This part covers one side of a cutting machine's saddle and must come off sideways to reach the drives. With x forward from the front face of the saddle's 20 mm upright plate, z up from that plate's foot and y from the ram's middle, the plate's edge is at y = -150 with M6 threads at z = 45, 265 and 545; a roof ends at z = 600 with M5 nuts at x = -350 and -80, z = 582; guide blocks reach x = 86, the ram's side is at y = -114, a shelf reaches back to x = -375, and a 60 mm cable bundle enters at the rear on y = 0. It slides past a beam cover, screw heads at x = -21.7, top z = 335, corner chamfered 35 mm, a head swings below a line from x = 0, z = 7 to x = 115, z = 70, sparks fly, and 30 are made a year.

One folded sheet of 2 mm DC01, powder coated, shields the side from sparks and comes away with five screws. It is open at the foot and beside the ram, so some sparks can still get in there. Both edges fold inward, which stiffens it and closes the corners.

It runs from x = -400 to 115, past the shelf and the guide blocks. The front lip is 24 wide and ends at y = -128, 14 from the ram. The rear lip is 92 wide and ends at y = -60, which leaves room for the cable bundle.

The lower edge follows what moves beneath it. Behind the plate it stays at z = 370, 35 above the beam cover, then slopes down to pass 1.7 in front of its screw heads. From the plate's rear face the foot rises by 75 toward the front, over the swinging head; a level foot would lie in the head's path.

Three 6.6 holes match the plate's edge and two 5.5 holes the roof.

The model, in CadQuery:

```python
"""Hood near side. x and y run as in the brief, but z = 0 lies 145 above the plate's foot."""

import math

import cadquery as cq

CLEAR = {5: 5.5, 6: 6.6}
SHEET, SHEET_R = 2, 2  # thickness and inner bend radius
FOLD = SHEET + SHEET_R

GUIDE_25 = dict(block=(84, 48, 40))
PLATE_T = 20  # the saddle's upright plate
GRIND = 0.5
BEAM_H = 250
Y_PAD = (40, 2760, 15 - GRIND)
Y_SLOT_Z = 140
Y_RISER = (280, 48, 31)
SADDLE_Y = (-150, 410)
SADDLE_Z = (-145, 453)
TOP_Z = BEAM_H + Y_PAD[2] + GUIDE_25["block"][2] + Y_RISER[2] - GRIND - Y_SLOT_Z
HOOD_BACK, HOOD_FRONT, HOOD_TOP, HOOD_GAP, HOOD_WAY = -400, 115, SADDLE_Z[1] + SHEET, 128, 60
HOOD_RELIEF = 75  # the near side's foot rises so far toward the front, over the swinging head
HOOD_SCREW_Z = [-100, 120, 400]
HOOD_SCREWS = [(-PLATE_T / 2, z) for z in HOOD_SCREW_Z]
ROOF_SCREWS = [(x, HOOD_TOP - 18) for x in (-350, -80)]


def flange(x, y, z0, z1, inward, height):
    """A square bend whose outer corner runs up from z0 to z1 at (x, y), and its leaf toward +y; the sheet lies inward (+1 or -1 along x) of it and ends FOLD short."""
    cx, cy = x + inward * FOLD, y + FOLD
    k = math.sqrt(0.5)
    return (
        cq.Workplane("XY", origin=(0, 0, z0))
        .moveTo(x, y + height)
        .lineTo(x, cy)
        .threePointArc((cx - inward * k * FOLD, cy - k * FOLD), (cx, y))
        .lineTo(cx, y + SHEET)
        .threePointArc((cx - inward * k * SHEET_R, cy - k * SHEET_R), (x + inward * SHEET, cy))
        .lineTo(x + inward * SHEET, y + height)
        .close()
        .extrude(z1 - z0)
    )


y = SADDLE_Y[0]
lip_from = SADDLE_Z[0] + HOOD_RELIEF

back, front, outer, low = HOOD_BACK + FOLD, HOOD_FRONT - FOLD, y - SHEET, TOP_Z + 30
outline = [
    (back, low),
    (-PLATE_T - 40, low),
    (-PLATE_T, TOP_Z - 10),
    (-PLATE_T, SADDLE_Z[0]),
    (front, lip_from),
    (front, HOOD_TOP),
    (back, HOOD_TOP),
]
side = (
    cq.Workplane("XZ", origin=(0, y, 0))
    .polyline(outline)
    .close()
    .pushPoints(HOOD_SCREWS)
    .circle(CLEAR[6] / 2)
    .pushPoints(ROOF_SCREWS)
    .circle(CLEAR[5] / 2)
    .extrude(SHEET)
    .union(flange(HOOD_FRONT, outer, lip_from, HOOD_TOP, -1, abs(outer) - HOOD_GAP))
    .union(flange(HOOD_BACK, outer, low, HOOD_TOP, 1, abs(outer) - HOOD_WAY))
)

result = side
```
